The wrist of a palletizing robot hangs on the forearm's tip, is held level by a link, and carries a vertical tool drive with 25 kg below it. From the wrist pivot and the centre plane, the tip is 86 mm wide and 83 mm across and turns on a 30 mm shaft held at both sides, at the near one by its 47 mm head, with a cap pressed in over it; the link's 25 mm pin sits 144 mm ahead and 198 mm up, on a face 71 mm to the near side, and brings up to 1.5 kN. The drive's axis is 140 mm ahead: its gear unit (107 mm flange, 78 mm spigot, eight M5 on 98 mm) seats 72 mm below the pivot, and its motor adapter (84 mm across, 63 mm spigot, four M5 on 74 mm, 15 degrees to each side of straight ahead and straight back) 41 mm below, under a 60 mm square motor that ends 140 mm above. The motor's leads pass through a clamp on the far side, held by one M6 screw 88 mm ahead and 41 mm below, on a face 69 mm out. Peak tool torque is 157 N m, the surroundings are dusty, and 300 are needed yearly.

Tip, link and drive sit on three different axes, and every gram here loads the whole arm. One A356 casting joins them, with a sand core between its cheeks.

The cheeks stand 94 mm apart and clear the tip by at least 3 mm on each side. Only the near one rises to the link's pin; the far one stays low, which leaves the motor's far side open for its leads. Two windows lighten the tall cheek. A 140 mm drum joins the cheeks and takes gear unit and adapter in bores on one axis; its back stays 28 mm clear of the tip.

Threads in aluminium need length. A boss behind the link's pin gives its M10 screw 26 mm of thread, and the far cheek gives the shaft's M10 screw 21 mm, both at least two diameters.

Both pivots are machined from the near side in one set-up, since their distance and direction decide how level the tool hangs.

CAD program (build123d, mm):

```python
"""Wrist frame, seen from the near side: from the wrist pivot and the centre plane, x runs ahead, y up and z to the near side.
The levels of the drum and its bores are heights over the pivot."""

import math
from collections import namedtuple
from functools import cache
from build123d import *

SIDE = Rot(90, 0, 0)
Seat = namedtuple("Seat", "d mouth floor")  # a machined bore, and the levels at which it starts and ends
Tap = namedtuple("Tap", "d mouth depth spots")  # tapped holes; a positive depth runs toward +z


def polar(r, angle, centre=(0, 0)):
    return centre[0] + r * math.cos(math.radians(angle)), centre[1] + r * math.sin(math.radians(angle))


def ring_of(r, count, start=0, centre=(0, 0)):
    return [polar(r, start + 360 * k / count, centre) for k in range(count)]


def plus(a, b):
    return a[0] + b[0], a[1] + b[1]


J4_AHEAD = 140
UPPER_CRANK = (144, 198)  # from the wrist pivot to the link's pin: ahead and up
DRAFT = 1.2
STOCK = 2.5
LEAD = 0.8  # lead-in chamfer of seats
PRESS = 0.04
PITCH = {3: 0.5, 4: 0.7, 5: 0.8, 6: 1, 8: 1.25, 10: 1.5, 12: 1.75, 16: 1, 18: 1, 20: 1, 36: 2}
TAP_DRILL = {3: 2.5, 4: 3.3, 5: 4.2, 6: 5, 8: 6.8, 10: 8.5, 12: 10.2, 16: 15, 36: 34}


def drill_depth(tap):
    """Full-diameter depth of the hole under a thread."""
    return abs(tap.depth) + math.ceil(2 * PITCH[tap.d])


Pivot = namedtuple("Pivot", "bore outside width cup collar spacer groove seal clip_bore ring")
LINK_PIVOT = Pivot(25, 47, 15, 11.5, 37, 5, 49.5, 4, 41.5, 30)
MAIN_PIVOT = Pivot(30, 55, 17, 13, 45, 7, 58, 4, 49, 36)
PIN_PILOT = 6
PIN_SCREW = 10
PIN_THREAD = 17
LINK_DEPTH = 93
EYE_R = 36
EYE_WIDTH = 42
INNER_FACE = LINK_DEPTH - EYE_WIDTH / 2 - 1
TWIN_SCREW = 6
CHEEK_IN, CHEEK_OUT, CHEEK_BOSS, CHEEK_BOSS_R = 47, 69, 73, 36.5
NEAR_CHEEK = [(-6, -35), (75, -65, 20), (150, -66), (150, -30), (200, -30), (216, 70, 200), (174, 186), (112, 205), (70, 99, 260), (-10, 33)]
FAR_CHEEK = [(-6, -35), (75, -65, 20), (150, -66), (150, -20, 8), (100, -20, 60), (18, 30)]
REAR_WINDOW = [(25, 29, 15), (62, -1, 110), (136, -24, 22), (136, 190, 12), (81, 82, 220)]
FRONT_WINDOW = [(162, -5, 5), (178, -5, 6), (200, 70, 200), (179, 143, 7), (162, 140, 5)]
STRUT_FOOT, STRUT_FOOT_WIDTH = [(181, -12), (200, -12), (205, 40), (195, 40)], 22
ZERO_MARK = ((139, 153), (9, 14))
WRIST_DRUM_R, WRIST_DRUM_FOOT, WRIST_DRUM_RIM, J4_MOTOR_FACE = 70, -83.5, (-30, -2), -28
J4_OUTPUT = -108
J4_FLANGE = (107, 36)
J4_SPIGOT = (78, 44)
J4_CASE_BOLTS = ring_of(49, 8, 22.5)
J4_RECESS = Seat(J4_FLANGE[0] + 1, WRIST_DRUM_FOOT, J4_OUTPUT + J4_FLANGE[1])
J4_SEAT = Seat(J4_SPIGOT[0], J4_RECESS.floor, J4_OUTPUT + J4_SPIGOT[1] + 3)
ADAPTER_D = 84
ADAPTER_THICK = 13
ADAPTER_SPIGOT = (63, 8)
ADAPTER_BOLTS = [polar(37, middle + angle) for middle in (0, 180) for angle in (-15, 15)]
ADAPTER_FACE = J4_MOTOR_FACE - ADAPTER_THICK
ADAPTER_SEAT = Seat(ADAPTER_SPIGOT[0], ADAPTER_FACE, J4_SEAT.floor)
ADAPTER_BED = ADAPTER_D + 1
ADAPTER_TAP = Tap(5, ADAPTER_FACE, -14, [plus(p, (J4_AHEAD, 0)) for p in ADAPTER_BOLTS])
J4_CASE_TAP = Tap(5, J4_RECESS.floor, 15, [plus(p, (J4_AHEAD, 0)) for p in J4_CASE_BOLTS])
SHAFT_SEAT = Seat(LINK_PIVOT.outside - PRESS, CHEEK_BOSS, CHEEK_IN - 2)
SHAFT_FACE, SHAFT_PAD = -46, 42  # on the far cheek
PIN_NUT_R = 16
PIN_NUT_FACE = 39
WRIST_CLAMP_TAP = Tap(TWIN_SCREW, -CHEEK_OUT, 15, [(88, -41)])


def outline(corners, inset=0.0):
    """A closed wire through corners (x, y) or (x, y, radius), moved inward by inset."""
    points = [Vector(c[0], c[1]) for c in corners]
    hand = math.copysign(1, sum(a.cross(b).Z for a, b in zip(points, points[1:] + points[:1])))
    bends = []
    for k, (point, corner) in enumerate(zip(points, corners)):
        come, go = (point - points[k - 1]).normalized(), (points[(k + 1) % len(points)] - point).normalized()
        turn = math.atan2(come.cross(go).Z, come.dot(go))
        point += Vector(-come.Y - go.Y, come.X + go.X) * (hand * inset / (1 + come.dot(go)))
        radius = corner[2] - inset * hand * math.copysign(1, turn) if len(corner) > 2 else 0
        reach, rise = radius * math.tan(abs(turn) / 2), radius * (1 / math.cos(turn / 2) - 1)
        bends.append((point - come * reach, point + (go - come).normalized() * rise, point + go * reach) if radius else (point,))
    edges = []
    for bend, following in zip(bends, bends[1:] + bends[:1]):
        if len(bend) > 1:
            edges.append(Edge.make_three_point_arc(*bend))
        edges.append(Edge.make_line(bend[-1], following[0]))
    return Wire(edges)


def oblong(centre, size, radius, angle=0):
    """The corners of a rectangle with round corners."""
    spots = [Vector(x * size[0] / 2, y * size[1] / 2).rotate(Axis.Z, angle) for x, y in ((-1, -1), (1, -1), (1, 1), (-1, 1))]
    return [(centre[0] + p.X, centre[1] + p.Y, radius)[:3 if radius else 2] for p in spots]


def slab(corners, low, high, parting, edge=0.0, draft=DRAFT):
    """A cast plate, drafted away from its parting, with round edges on the faces that lie off it."""
    levels = sorted({low, parting, high})
    wires = [outline(corners, abs(z - parting) * math.tan(math.radians(draft))).moved(Pos(0, 0, z)) for z in levels]
    solid = Solid.make_loft(wires, ruled=True)
    return solid.fillet(edge, [e for z in {low, high} - {parting} for e in edges_at(solid, z)]) if edge else solid


def edges_at(shape, z):
    return [e for e in shape.edges() if all(abs(e.position_at(t).Z - z) < 1e-4 for t in (0, 0.4, 1))]


def turned(profile):
    """A solid about Z from its half section: corners (r, z) or (r, z, radius)."""
    return Solid.revolve(Face(outline(profile)).moved(SIDE), 360, Axis.Z)


def boss(r, low, high, parting, edge=0.0, draft=DRAFT):
    """A round cast boss, drafted away from its parting."""
    rim = [(r - abs(z - parting) * math.tan(math.radians(draft)), z, edge)[:3 if edge and z != parting else 2] for z in sorted({low, parting, high})]
    return turned([(0, low), *rim, (0, high)])


def rod(d, a, b):
    return Solid.make_cylinder(d / 2, abs(b - a), Plane.XY.offset(min(a, b)))


def prism(corners, a, b):
    return Solid.extrude(Face(outline(corners)).moved(Pos(0, 0, a)), (0, 0, b - a))


def seat(s):
    """What a bore with a lead-in takes away."""
    way = math.copysign(1, s.floor - s.mouth)
    return turned([(0, s.mouth), (s.d / 2 + LEAD, s.mouth), (s.d / 2, s.mouth + way * LEAD), (s.d / 2, s.floor), (0, s.floor)])


def drilled(d, mouth, depth):
    """A blind hole with its drill point; a positive depth runs toward +z."""
    return turned([(0, mouth), (d / 2, mouth), (d / 2, mouth + depth), (0, mouth + depth + math.copysign(0.3 * d, depth))])


def tapped(tap):
    """A blind thread at its major diameter, and the tap drill's hole under it."""
    return rod(tap.d, tap.mouth, tap.mouth + tap.depth) + drilled(TAP_DRILL[tap.d], tap.mouth, math.copysign(drill_depth(tap), tap.depth))


def cut(shape, spots=((0, 0),), frame=Location()):
    """Takes shape out of the part being built, once at each spot of the frame."""
    add([shape.moved(frame * Pos(*p)) for p in spots], mode=Mode.SUBTRACT)


def tap_holes(*taps, frame=Location()):
    for tap in taps:
        cut(tapped(tap), tap.spots, frame)


def pin_socket(pivot, face, way, bolt=PIN_SCREW):
    """The pilot and the thread that take a pivot's pin and screw."""
    return Seat(pivot.bore, face, face + way * PIN_PILOT), Tap(bolt, face + way * PIN_PILOT, way * PIN_THREAD, [(0, 0)])


@cache
def wrist_body():
    foot, upright = WRIST_DRUM_FOOT - STOCK - 1.5, Pos(J4_AHEAD, 0) * SIDE.inverse()
    rear, front = J4_AHEAD - WRIST_DRUM_R - 5, J4_AHEAD + WRIST_DRUM_R + 5
    flare = turned([(WRIST_DRUM_R - 0.5, -70), (150, -70), (150, 110), (WRIST_DRUM_R - 0.5, 0, 25)]).moved(upright)
    with BuildPart() as body:
        add(slab(NEAR_CHEEK, CHEEK_IN, CHEEK_OUT, CHEEK_IN))
        for window in (REAR_WINDOW, FRONT_WINDOW):
            cut(slab(window, CHEEK_IN - 1, CHEEK_OUT + 1, CHEEK_IN - 1, draft=-2))
        fillet(edges_at(body.part, CHEEK_OUT), 3)
        add(slab(STRUT_FOOT, CHEEK_IN - STRUT_FOOT_WIDTH, CHEEK_IN + 1, CHEEK_IN + 1))
        cut(flare & prism(oblong((J4_AHEAD + 50, 0), (100, 300), 0), 5, 100))
        add(slab(FAR_CHEEK, -CHEEK_OUT, -CHEEK_IN, -CHEEK_IN, edge=3))
        add(boss(CHEEK_BOSS_R, CHEEK_IN, CHEEK_BOSS + STOCK, CHEEK_IN))
        add(boss(CHEEK_BOSS_R, -CHEEK_BOSS, -CHEEK_IN, -CHEEK_IN, edge=2))
        add(boss(SHAFT_PAD / 2, -CHEEK_IN, SHAFT_FACE + 2, -CHEEK_IN))
        with Locations(UPPER_CRANK):
            add(boss(EYE_R, CHEEK_IN, INNER_FACE + STOCK, CHEEK_IN))
            add(boss(PIN_NUT_R, PIN_NUT_FACE, CHEEK_IN, CHEEK_IN, edge=2))
        add(slab(oblong(*ZERO_MARK, 2), CHEEK_OUT - 2, CHEEK_OUT + 4, CHEEK_OUT - 2, edge=1, draft=5))
        add(rod(2 * WRIST_DRUM_R, foot - 2, 5).moved(upright) & slab([(rear, foot), (front, foot), (front, WRIST_DRUM_RIM[1]), (rear, WRIST_DRUM_RIM[0])], -80, 80, 0))
        cut(rod(ADAPTER_BED + 3, ADAPTER_FACE + STOCK, 5), frame=upright)
    return body.part


upright = SIDE.inverse()
with BuildPart() as frame:
    add(wrist_body())
    cut(rod(2 * CHEEK_BOSS_R + 2, CHEEK_BOSS, CHEEK_BOSS + 5) + seat(SHAFT_SEAT))
    cut(rod(SHAFT_PAD + 2, SHAFT_FACE, SHAFT_FACE + 5) + seat(pin_socket(MAIN_PIVOT, SHAFT_FACE, -1)[0]) + rod(PIN_SCREW, SHAFT_FACE, -CHEEK_BOSS - 1))
    cut(rod(2 * EYE_R + 2, INNER_FACE, INNER_FACE + 5) + seat(pin_socket(LINK_PIVOT, INNER_FACE, -1)[0]) + rod(PIN_SCREW, INNER_FACE, PIN_NUT_FACE - 1), [UPPER_CRANK])
    cut(rod(2 * WRIST_DRUM_R + 2, WRIST_DRUM_FOOT, WRIST_DRUM_FOOT - 6) + rod(ADAPTER_BED, ADAPTER_FACE, ADAPTER_FACE + STOCK + 1), [(J4_AHEAD, 0)], upright)
    for bore in (J4_RECESS, J4_SEAT, ADAPTER_SEAT):
        cut(seat(bore), [(J4_AHEAD, 0)], upright)
    tap_holes(J4_CASE_TAP, ADAPTER_TAP, frame=upright)
    tap_holes(WRIST_CLAMP_TAP)

result = frame.part
```
